- Carrying handle on top of a pool cleaner; it also closes the top of the outer cover round the hose port.
- Datum: middle of the wheel axis.
- The cover's tower is about 114 mm wide, from 65 ahead to 46 behind. Its top edge climbs from 76 high at 65 ahead to 99 at 9 behind, drops to 81 at 26 and ends 89 high.
- The tower's deck is 72.5 high and 2.5 thick, with a 58.3 mm hole centred 11 ahead.
- Under the handle, a third screw stands on the deck in the middle, 49 ahead; its 8 mm head reaches 75.9 high. Under the hole, a 62 mm ring round the port reaches 69.3 high.
- Slots in the tower's sides let the cover's air into the space under the handle, so that the cleaner sinks.
- The hose port, 39.6 mm at its root, rises through that hole to 109 high. A hose cuff is pushed over it by hand.
- Two 4.2 mm screws with 8 mm heads stand 34.5 to each side and 38.5 behind, through pillars whose tops are 74.5 high.
- Load: 40 N straight up, hand behind the tower.
- Top no higher than 140. Sun and chlorinated water.
- 20,000 a year.

The hand pulls behind the screws, so the handle is a closed loop that also bears on the cover in front. With the grip 45 mm behind the screws, 40 N gives 1,800 N mm. The front edge, about 100 mm ahead of the screws, answers with 18 N, and each screw holds 29 N.

I mould it in ASA, which keeps its colour in the sun. The loop is two 2 mm walls under a rounded crest, open below. The walls lean apart, so the mould needs no slides. The crest climbs from 81 mm in front to 126 mm at the grip, which lifts the grip clear behind the tower.

Inside the loop, a floor joins the walls round a 54 mm hole. That leaves 7 mm round the port's root for the cuff. A collar under the floor drops into the cover's 58.3 mm hole and centres the handle. Behind the port, the floor steps down to a 1.8 mm ledge on the screw pillars. The slot just ahead of the step lets air out from under the floor. The floor's top is 85.3 mm high there, so the cut, which starts at 72.5, is 14 mm high: 12 would leave a skin of 0.8 mm over the slot.

CAD program (CadQuery, mm):

```python
"""Handle."""

import math
import cadquery as cq

DRAFT = 0.6
SCREW_D = 4.2
DECK_W = 72.5
CREST_PLAN = [(0, -62), (21, -60.3), (38, -54.3), (48.5, -42), (53.3, -21), (54.3, 0), (52.5, 24), (48.8, 47), (44.3, 66), (37, 77.5),
              (20, 82.3), (0, 83.5)]
EDGE_FRONT = [(-80, 70.8), (-55, 78.8), (-35, 85.8), (-10, 93.8), (9, 99)]
EDGE_REAR = [(25.5, 81.3), (46, 88.6), (69, 98), (105, 115)]
CREST_W, CREST_RISE, CREST_SAG, CREST_HALF = 101.3, 0.31, 2.6, 2.2
HANDLE_WALL, DISH_W, DISH_RISE, STEP_Y, LEDGE_W, LEDGE_Y = 2, 82, 0.09, 30, 76.5, 45
PORT_Y = -11
PORT_HOLE_D = 54
NECK_TOP = 64
SCREW_SEATS = [(0, -49, DECK_W), (34.5, 38.5, LEDGE_W), (-34.5, 38.5, LEDGE_W)]


def side(x):
    return cq.Workplane("YZ", origin=(x, 0, 0))


def loop(drop, grow_x, grow_y, rear=None, flat=True):
    """The handle's plan, lowered by drop from its sloping plane (or from the crest itself), and grown sideways and lengthways.
    rear: both growths at the far end."""
    front, back, wide = CREST_PLAN[0][1], CREST_PLAN[-1][1], max(x for x, _ in CREST_PLAN)
    points = []
    for x, y in CREST_PLAN[::-1] + [(-x, y) for x, y in CREST_PLAN[1:-1]]:
        t = (y - front) / (back - front)
        gx, gy = (g if rear is None else g + (rear - g) * t for g in (grow_x, grow_y))
        crown = 0 if flat else CREST_SAG * (1 - (2 * t - 1) ** 2) - 1
        y += gy * (2 * t - 1)
        points.append(cq.Vector(x * (1 + gx / wide), y, CREST_W + CREST_RISE * y + crown - drop))
    edge = cq.Edge.makeSpline(points, periodic=True, parameters=list(range(len(points) + 1)))
    return cq.Wire.assembleEdges([edge])


def outer_loop(drop, wall=0.0):
    """On the outside of the handle, which runs on down as the cover's tower."""
    return loop(drop, CREST_HALF - wall + 0.1 * drop, CREST_HALF - 1.03 * wall + 0.2 * drop, flat=False)


def inner_loop(drop, wall=0.0, flat=False):
    """On the inside of the handle: shallow in front, steep at the grip."""
    return loop(drop, 1.1 * wall - CREST_HALF - 0.62 * drop, 1.15 * wall - CREST_HALF - 0.7 * drop, wall - CREST_HALF - 0.1 * drop, flat)


def handle_band():
    """The loop of the handle before its lower edge is cut: two leaning walls under a rounded crest."""
    crest = [outer_loop(1.5), outer_loop(0.5, 0.45), loop(0, 0, 0, flat=False), inner_loop(0.5, 0.45), inner_loop(1.5)]
    walls = [crest[-1], inner_loop(45), inner_loop(45, HANDLE_WALL), inner_loop(2.6, HANDLE_WALL), outer_loop(2.6, HANDLE_WALL),
             outer_loop(34, HANDLE_WALL), outer_loop(34), crest[0]]
    faces = cq.Solid.makeLoft(crest).Faces()
    faces += [cq.Face.makeRuledSurface(a.Edges()[0], b.Edges()[0]) for a, b in zip(walls, walls[1:])]
    return cq.Workplane(obj=cq.Solid.makeSolid(cq.Shell.makeShell(faces)).fix())


def over_edge(half=80):
    """All above the handle's lower edge."""
    return (
        side(-half)
        .moveTo(-130, EDGE_FRONT[0][1])
        .lineTo(*EDGE_FRONT[0])
        .spline(EDGE_FRONT[1:], includeCurrent=True)
        .lineTo(*EDGE_REAR[0])
        .spline(EDGE_REAR[1:], includeCurrent=True)
        .lineTo(130, EDGE_REAR[-1][1])
        .lineTo(130, 170)
        .lineTo(-130, 170)
        .close()
        .extrude(2 * half)
    )


def over_floor(drop, rear):
    """All above the handle's floor and the ledge for its screws, as far back as rear."""
    floor = lambda y: DISH_W + DISH_RISE * (y - PORT_Y) - drop
    points = [(-80, floor(-80)), (STEP_Y - drop, floor(STEP_Y - drop)), (STEP_Y + 1.5 - drop, LEDGE_W - drop), (rear, LEDGE_W - drop),
              (rear + 4.5, 150), (-80, 150)]
    return side(-80).polyline(points).close().extrude(160)


def between_walls():
    """All within the groove that parts the handle's two walls."""
    return cq.Workplane(obj=cq.Solid.makeLoft([loop(d, -0.6, -0.6) for d in (-8, 60)], True))


def port_plug(d, top, bottom):
    """A round plug on the port's axis that narrows downward from its top."""
    plane = cq.Plane(origin=(0, PORT_Y, top), xDir=(1, 0, 0), normal=(0, 0, -1))
    return cq.Workplane(plane).circle(d / 2).extrude(top - bottom, taper=DRAFT)


collar_to = NECK_TOP + 6

# the two walls, cut along their lower edge
room = over_edge().union(over_floor(HANDLE_WALL, LEDGE_Y).intersect(between_walls(), clean=False), clean=False)
under_floor = (
    between_walls()
    .cut(over_floor(HANDLE_WALL + 0.1, LEDGE_Y), clean=False)
    .intersect(side(-80).polyline([(10, 70), (STEP_Y, 70), (STEP_Y, 90), (10, 90)]).close().extrude(160), clean=False)
)
handle = handle_band().intersect(room, clean=False).cut(under_floor, clean=False)

# the port's rim and collar, square to the sloping floor
rim = (
    cq.Workplane(obj=cq.Solid.makeCone(PORT_HOLE_D / 2 + 6, PORT_HOLE_D / 2 + 2, 2.2, cq.Vector(0, 0, -1)))
    .edges(">Z")
    .fillet(1.5)
    .rotate((0, 0, 0), (1, 0, 0), math.degrees(math.atan(DISH_RISE)))
    .translate((0, PORT_Y, DISH_W))
)
rim_plane = cq.Plane(origin=(0, PORT_Y, DISH_W), xDir=(1, 0, 0), normal=(0, -DISH_RISE, 1))
collar = port_plug(PORT_HOLE_D + 2 * HANDLE_WALL, DISH_W + 5, collar_to).cut(
    cq.Workplane(rim_plane).rect(100, 100).extrude(20), clean=False
)

# the slot must pass the floor's top, 12.9 above the sketch at its rear edge
openings = (
    cq.Workplane("XY", origin=(0, 0, LEDGE_W - 4))
    .pushPoints([seat[:2] for seat in SCREW_SEATS[1:]])
    .circle(SCREW_D / 2 + 0.4)
    .pushPoints([(0, STEP_Y - 4.5)])
    .slot2D(7, 2.6)
    .extrude(14)
)

floor_edge = cq.Solid.makeLoft([inner_loop(d, HANDLE_WALL / 2, flat=True) for d in (0, 46)], True)
dish = (
    over_floor(HANDLE_WALL - 0.2, LEDGE_Y - 0.2)
    .cut(over_floor(0, LEDGE_Y + 1), clean=False)
    .intersect(cq.Workplane(obj=floor_edge), clean=False)
    .union(rim, clean=False)
    .union(collar, clean=False)
    .cut(port_plug(PORT_HOLE_D + 0.2, DISH_W + 8, collar_to - 1), clean=False)
    .cut(openings, clean=False)
)

result = handle.union(dish, clean=False)
```
